Users take a pipette's tip holder off for steaming, and this nut is what they undo, by hand, at about 200 N mm. Above, a fixed nose ends at zero and carries a 17 × 1 outside thread going up 6 mm. The holder's flange, 15.7 mm across at its top and 15.6 mm at its underside, with two flats 14.9 mm apart, lies from −6 to 0, with a neck below it that narrows from 14.3 to 13.9 mm within 0.4 mm. Ejecting a tip pulls the holder down with up to 45 N. The housing begins at 6.5, and a sliding rod passes 11.4 mm from the axis. An ejector ring surrounds the lower end, 19.4 mm inside at −8 and 21.8 mm at 2.5; it is pulled off before the nut is undone. The nut is wiped with ethanol. Annual quantity 10,000.

The nut is turned by hand in a narrow space, so it uses most of the room there is. It tapers from 22 mm at the top to 18.7 mm at the bottom, inside the ejector ring and clear of the rod, and is 13.8 mm high.

Four flutes give the fingers hold. They are 0.8 mm deep near their top and leave at least 1.1 mm of wall over the thread. They also keep the moulding from turning while its threaded core unscrews.

It is moulded in polycarbonate, which is tough enough for a thin threaded wall. How it stands ethanol under load has to be tested.

A shoulder inside catches the flange from below. The bearing face is about 27 mm², so 45 N gives 1.7 MPa. The thread engages over 5.8 mm, nearly six turns.

The part in build123d (millimetres):

```python
"""Lock nut, upright, with its underside at z = 0, which is 8 mm below the end of the nose.

NUT_Z, FLANGE_Z and NOSE_Z are heights above the lower end of the pipette's tip.
"""

from build123d import *

FLANGE_Z = 160.5
NOSE_Z = 166.5
FLANGE_D = 15.7
NUT_Z, NUT_H, NUT_D, FLUTES, NUT_THREAD = 158.5, 13.8, (18.7, 22), 4, (17, 1)
HANGING = (Align.CENTER, Align.CENTER, Align.MAX)


def profile(*points):
    """Half a section through a round piece, from (diameter, z)."""
    return Face(Wire.make_polygon([(d / 2, 0, z) for d, z in points]))


shoulder, thread = FLANGE_Z - NUT_Z, NOSE_Z - NUT_Z - 0.5
with BuildPart() as flute:
    with Locations(Location((NUT_D[1] / 2 + 1.7, 0, NUT_H - 4.2), (0, 2, 0))):
        Sphere(3)
        Cylinder(3, NUT_H, align=HANGING)
with BuildPart() as nut:
    revolve(profile((14.2, 0), (NUT_D[0], 0), (NUT_D[1], NUT_H), (NUT_THREAD[0], NUT_H), (NUT_THREAD[0], thread), (FLANGE_D + 0.4, thread),
                    (FLANGE_D + 0.28, shoulder), (14.35, shoulder)), Axis.Z)
    with PolarLocations(0, FLUTES):
        add(flute.part, mode=Mode.SUBTRACT)

result = nut.part
```
